In a robot joint, this part carries the gear's output to the next link. Heights run from the next link's end face, positive towards the gear.

- Next link: a socket 132 mm across and 10 deep, with twelve radial countersunk M4 screws at −5.2 mm.
- Gear ring: 110 mm across, its face at +8 mm, with twelve 5.5 mm holes on a 100 mm circle. M5 threads lie behind it, from +22 to +40 mm.
- Motor shaft's front bearing, 25 × 37 × 7, from +1 to +8 mm. Its outer ring must slide, with a 1.5 mm spring washer behind it.
- Cable tube: a 15 mm end, bonded in, with a 16 mm shoulder above it.
- Sealing rings with a 115.6 mm bore lie between 0 and +2 mm, and above them is a fixed housing with a 142 mm bore.
- Peak torque 330 N·m.
- 120 a year.

Gear, bearing and link must share one axis, so I turn spigot, pilot and bearing seat from 6061 bar in a single chucking and drill afterwards.

The spigot is 131.95 mm across and 10 long, a sliding fit in the link. Above it a 115 mm hub passes inside the sealing rings. A rim 3 mm high round the gear's face centres the 110 mm ring. The bearing seat is 37.02 mm, so the outer ring can slide, and is 8.5 deep for bearing and washer. Below it a 15.05 mm bore takes the cable tube, whose shoulder rests on the seat's floor.

Twelve M5 × 40 screws go in from the link's side, with heads sunk 5.2 mm so that the spigot's face stays clear. At about 6 kN each they hold 12 × 6000 × 0.15 × 0.05 = 540 N·m by friction. The twelve M4 threads lie midway between them, so the holes never meet. At 330 N·m each M4 carries about 420 N.

The part in CadQuery (millimetres):

```python
"""Large output flange."""

import cadquery as cq

PITCH = 0.7  # M4
CLEAR = 5.5  # M5
SINK = 9
SLIP = 0.025
SEAT_TIGHT = 0.01
LEAD_IN = 0.5

spigot_r = 66
spigot_h = 10
ring_screw = 4
gear_z = 8
spline_r = 55  # circular spline and inner bearing ring
output_r = 50  # screws to the output flange
screws = 12
screw = 5

FRONT_BEARING = (25, 37, 7)
TUBE_BEARING = (15, 21, 4)
PRELOAD_H = 1.5

ring_z = -spigot_h / 2 - 0.2
hub_r = spline_r + 2.5
floor_z = gear_z - FRONT_BEARING[2] - PRELOAD_H

# Spigot for the next link, pilot for the circular spline, the seat in which the front bearing floats, and the cable tube's seat
tube = TUBE_BEARING[0] / 2 + SLIP
seat = FRONT_BEARING[1] / 2 + SEAT_TIGHT
pilot = spline_r + SLIP
flange = (
    cq.Workplane("XZ")
    .polyline([
        (tube, -spigot_h), (spigot_r - SLIP, -spigot_h), (spigot_r - SLIP, 0), (hub_r, 0), (hub_r, gear_z + 3),
        (pilot, gear_z + 3), (pilot, gear_z), (seat, gear_z), (seat, floor_z), (tube, floor_z),
    ])
    .close()
    .revolve(360, (0, 0, 0), (0, 1, 0))
)
flange = flange.faces("<Z").edges(cq.selectors.RadiusNthSelector(0)).chamfer(0.3)
flange = flange.faces("<Z").edges(cq.selectors.RadiusNthSelector(-1)).chamfer(0.8)
flange = flange.faces(">Z").edges().chamfer(LEAD_IN)
flange = flange.edges(
    cq.selectors.BoxSelector((-seat - 1, -seat - 1, gear_z - 0.1), (seat + 1, seat + 1, gear_z + 0.1), boundingbox=True)
).chamfer(LEAD_IN)

# gear
flange = (
    flange.faces("<Z").workplane(origin=(0, 0, 0))
    .polarArray(output_r, 0, 360, screws)
    .cboreHole(CLEAR, SINK, screw + 0.2)
)

# spigot: a blind thread is drilled two pitches deeper than it is tapped
depth = 2.5 * ring_screw + 1.5
mouth = cq.Workplane("YZ", origin=(spigot_r, 0, ring_z))
tapped = mouth.circle(ring_screw / 2).extrude(-depth).union(
    mouth.circle((ring_screw - PITCH) / 2).extrude(-depth - 2 * PITCH)
)
for k in range(screws):
    flange = flange.cut(tapped.rotate((0, 0, 0), (0, 0, 1), (180 + k * 360) / screws))

result = flange
```
